- Cross-member in a drone's fuselage. It holds the tube that sets the wings' incidence, the rear of the fuel cell's deck and the power distribution board.
- Datum: x from the nose, y from the centreline, z from the floor.
- Wing tube: 10 mm, along y at x 585, z 293. Each wing loads it with up to 450 N, up or down.
- Two longerons: 10 mm, at y ±45, z 281.4 at x 587, rising 2° aft.
- Plastic tub round it: inside half width 147, floor at z 258, with a drain on the centreline at x 560.
- Deck: rests at z 312, with M3 screws at x 594, y ±80.
- Board: underside at z 296, with M3 screws at x 609 and 683, y 0 and ±84. Pulling a plug takes 50 N.
- Room: x 570 to 690, nothing above z 312 under the deck.
- Warm, damp air. 20 a year.

Three tubes cross here in two directions, the outline follows a curved tub, and only 20 are needed a year. Sintered PA12 makes that in one piece without a tool.

Two 3 mm walls, 26 mm apart overall, fit the tub and are bonded to it. Between them run a 14.4 mm sleeve for the wing tube and two 14 mm sleeves for the longerons. The bores are 0.2 and 0.4 mm over size for glue. Six upright webs tie the walls together, and the pair at y ±80 stands under the deck screws. With both walls glued in all round, water that condenses between them would have no way out. A notch at the front wall's foot, 6 mm wide and 5 mm high on the centreline, leads it to the tub's drain. It must be kept free of glue.

The board lies behind the box, so three arms reach aft to its six posts. Each arm is 4 mm wide and 16 mm deep. A 50 N pull at the far post, 83 mm from the wall, gives 4,150 N mm over 171 mm³, or 24 MPa. That is about half of what PA12 bears. The rear wall would be too weak to hold an arm that ended there, though: it is 3 mm thick, and no web stands behind the arm. Half the moment would bend it above the arm and half below, each over a strip some 20 mm wide: 2,075 N mm over 30 mm³, or 69 MPa, where PA12 bears about 48. So all three arms run on to the front wall at 4 x 16 mm, the outer two fused to the webs beside them, and the wing tube's bore cuts through their top 2 mm. The walls then take the moment in their own planes, as 180 N up and down, 23 mm apart. Under the bore, 9.5 mm from the middle of the front wall, the arm is still 14 mm deep: 1,710 N mm over 129 mm³, or 13 MPa. All eight screws go into heat-set inserts, since board and deck come out for service.

CAD program (CadQuery, mm):

```python
"""Rear box."""

import math
import cadquery as cq


def sin(angle):
    return math.sin(math.radians(angle))


def cos(angle):
    return math.cos(math.radians(angle))


def tan(angle):
    return math.tan(math.radians(angle))


SHELL = 1.5
BOND, RIB_PLAY = 0.2, 0.15  # glue lines: in sockets, and round frames and ribs
INSERT_LENGTH = {3: 4, 4: 8, 5: 9}  # heat-set inserts, in holes of d + 1
SEAM_Z = 375
FUSELAGE = [(20, 38, 304, 380, 2, 2, 342), (50, 56, 297, 404, 2.1, 2.7, 347), (100, 80, 286, 439, 2.3, 3.5, 353),
            (160, 103, 277, 472, 2.4, 4.2, 361), (230, 124, 269, 499, 2.5, 4.8, 369), (318, 141, 262, 523, 2.5, 5, SEAM_Z),
            (450, 148, 257, 540, 2.5, 5, SEAM_Z), (560, 149, 256, 543, 2.5, 5, SEAM_Z), (700, 147, 257, 539, 2.5, 5, SEAM_Z),
            (850, 138, 265, 527, 2.5, 5, SEAM_Z), (1000, 122, 277, 509, 2.5, 4.8, SEAM_Z), (1160, 97, 291, 479, 2.4, 4.2, SEAM_Z),
            (1280, 69, 306, 448, 2.3, 3.3, SEAM_Z), (1385, 41, 333, 415, 2, 2, 374)]
BELLY_DRAFT, BACK_DRAFT = 2, 1.5
NOSE_X = 318
LONGERON_Y, LONGERON_Z, LONGERON_D, LONGERON_SLOPE = 45, 272, 10, 2
REAR_BOX_X = (574, 600)
BOX_TOP = 312
BOX_WALL = 3
DECK_SCREWS = [(594, 80), (594, -80)]
BOARD_X = 646
BOARD_Z = 296
BOARD_HOLES = [(x, y) for x in (-37, 37) for y in (-84, 0, 84)]
ROOT_Y = 160
JOINERS = {"rear": (585, 293, 10)}  # x, z, outside; the rear one only sets the incidence


def box(x0, x1, y0, y1, z0, z1):
    return cq.Workplane("XY", origin=(x0, y0, z0)).box(x1 - x0, y1 - y0, z1 - z0, centered=False)


def blend(rows, x):
    """The row at x, on curves through the given rows that never overshoot them."""
    rates = [[(v - u) / (b[0] - a[0]) for u, v in zip(a, b)] for a, b in zip(rows, rows[1:])]
    slopes = [rates[0], *([2 * p * q / (p + q) if p * q > 0 else 0 for p, q in zip(a, b)] for a, b in zip(rates, rates[1:])), rates[-1]]
    k = min(max(sum(row[0] <= x for row in rows) - 1, 0), len(rows) - 2)
    h = rows[k + 1][0] - rows[k][0]
    t = (x - rows[k][0]) / h
    return [(1 + 2 * t) * (1 - t) ** 2 * a + t * (1 - t) ** 2 * h * p + t * t * (3 - 2 * t) * b + t * t * (t - 1) * h * q
            for a, b, p, q in zip(rows[k], rows[k + 1], slopes[k], slopes[k + 1])][1:]


def on_body(rows, x, angle):
    """A point of a streamlined body; the angle runs round the section from +y over the back."""
    half, low, high, n_up, n_down, mid = blend(rows, x)
    c, s = cos(angle), sin(angle)
    depth, n = (high - mid, n_up) if s > 0 else (mid - low, n_down)
    r = (abs(c) ** n + abs(s) ** n) ** (-1 / n)
    lean = tan(BACK_DRAFT if s > 0 else BELLY_DRAFT) * depth * r * abs(s) * (n > 2)
    return cq.Vector(x, (half - lean) * r * c, mid + depth * r * s)


def normal(rows, x, angle):
    along = on_body(rows, x + 1, angle) - on_body(rows, x - 1, angle)
    return (on_body(rows, x, angle + 0.5) - on_body(rows, x, angle - 0.5)).cross(along).normalized()


def half_section(rows, x, side, inset=0.0):
    """The curve over the back (side 1) or under the belly (-1) at x, inset square to the surface."""
    points = []
    for k in range(17):
        n = normal(rows, x, side * k * 180 / 16)
        across = cq.Vector(0, n.y, n.z * (0 < k < 16))
        points.append(on_body(rows, x, side * k * 180 / 16) - across * (inset / across.dot(across)))
    return cq.Edge.makeSpline(points, parameters=list(range(17)))


def section(rows, x, inset=0.0):
    return cq.Wire.assembleEdges([half_section(rows, x, side, inset) for side in (1, -1)])


def bulkhead(x0, x1):
    """A blank that fits inside tub and hatch between x0 and x1."""
    tightest = min((x0, x1), key=lambda x: blend(FUSELAGE, x)[0])
    face = cq.Face.makeFromWires(section(FUSELAGE, tightest, SHELL + RIB_PLAY))
    blank = cq.Solid.extrudeLinear(face, cq.Vector(x1 - x0, 0, 0))
    return cq.Workplane(obj=blank).translate((x0 - tightest, 0, 0))


LONGERON_WAY = cq.Vector(cos(LONGERON_SLOPE), 0, sin(LONGERON_SLOPE))


def on_longeron(x, side=1):
    return cq.Vector(x, side * LONGERON_Y, LONGERON_Z + (x - NOSE_X) * tan(LONGERON_SLOPE))


def longeron_rod(x, side, d, length):
    plane = cq.Plane(on_longeron(x, side), xDir=(0, 1, 0), normal=LONGERON_WAY)
    return cq.Workplane(plane).circle(d / 2).extrude(length)


def carry_through(ends, joiner, webs):
    """Two walls, webs, and sleeves for a joiner tube and the longerons."""
    (x0, x1), (x, z, d) = ends, JOINERS[joiner]
    part = (
        bulkhead(x0, x0 + BOX_WALL)
        .union(bulkhead(x1 - BOX_WALL, x1))
        .cut(box(x0 - 1, x1 + 1, -200, 200, BOX_TOP, 600))
        .union(cq.Workplane("XZ", origin=(x, 0, z)).circle((d + 4.4) / 2).extrude(127, both=True))
    )
    for s in (1, -1):
        for y in webs:
            part = part.union(box(x0, x1, y * s - 1.5, y * s + 1.5, 276 + 6 * (y > 100), BOX_TOP))
        part = part.union(longeron_rod(x0 + 1, s, LONGERON_D + 4, x1 - x0 - 2))
    return part.union(cq.Workplane("XY", origin=(0, 0, BOX_TOP)).pushPoints(DECK_SCREWS).circle(11 / 2).extrude(-13))


def cut_carry_through_bores(part, ends, joiner):
    x0, (x, z, d) = ends[0], JOINERS[joiner]
    part = part.cut(cq.Workplane("XZ", origin=(x, 0, z)).circle((d + BOND) / 2).extrude(ROOT_Y, both=True))
    for s in (1, -1):
        part = part.cut(longeron_rod(x0 - 5, s, LONGERON_D + 2 * BOND, 80))
    return part.cut(insert_holes((0, 0, BOX_TOP), DECK_SCREWS, 3))


def insert_holes(origin, points, d):
    return cq.Workplane("XY", origin=origin).pushPoints(points).circle((d + 1) / 2).extrude(-(INSERT_LENGTH[d] + 3))


def make_rear_box():
    """Carries the rear joiner and, on three arms, the distribution board."""
    x0, x1 = REAR_BOX_X
    part = carry_through(REAR_BOX_X, "rear", (20, 80, 122))
    for y in sorted({y for _, y in BOARD_HOLES}):
        part = part.union(box(x0 + 1, BOARD_X + BOARD_HOLES[-1][0], y - 2, y + 2, BOARD_Z - 22, BOARD_Z - 6))  # from the front wall: the rear one alone is too weak
    for y in (-83, 81):
        part = part.union(box(x0 + 1, x1 - 1, y, y + 2, BOARD_Z - 22, BOARD_Z - 6))  # fuses the outer arms to the webs beside them
    board = (BOARD_X, 0, BOARD_Z)
    part = part.union(cq.Workplane("XY", origin=board).pushPoints(BOARD_HOLES).circle(7.4 / 2).extrude(-22))
    part = cut_carry_through_bores(part, REAR_BOX_X, "rear").cut(insert_holes(board, BOARD_HOLES, 3))
    foot = on_body(FUSELAGE, x0, 270).z + SHELL + RIB_PLAY
    return part.cut(box(x0 - 1, x0 + BOX_WALL + 1, -3, 3, foot - 1, foot + 5))  # lets water out to the tub's drain


result = make_rear_box()
```
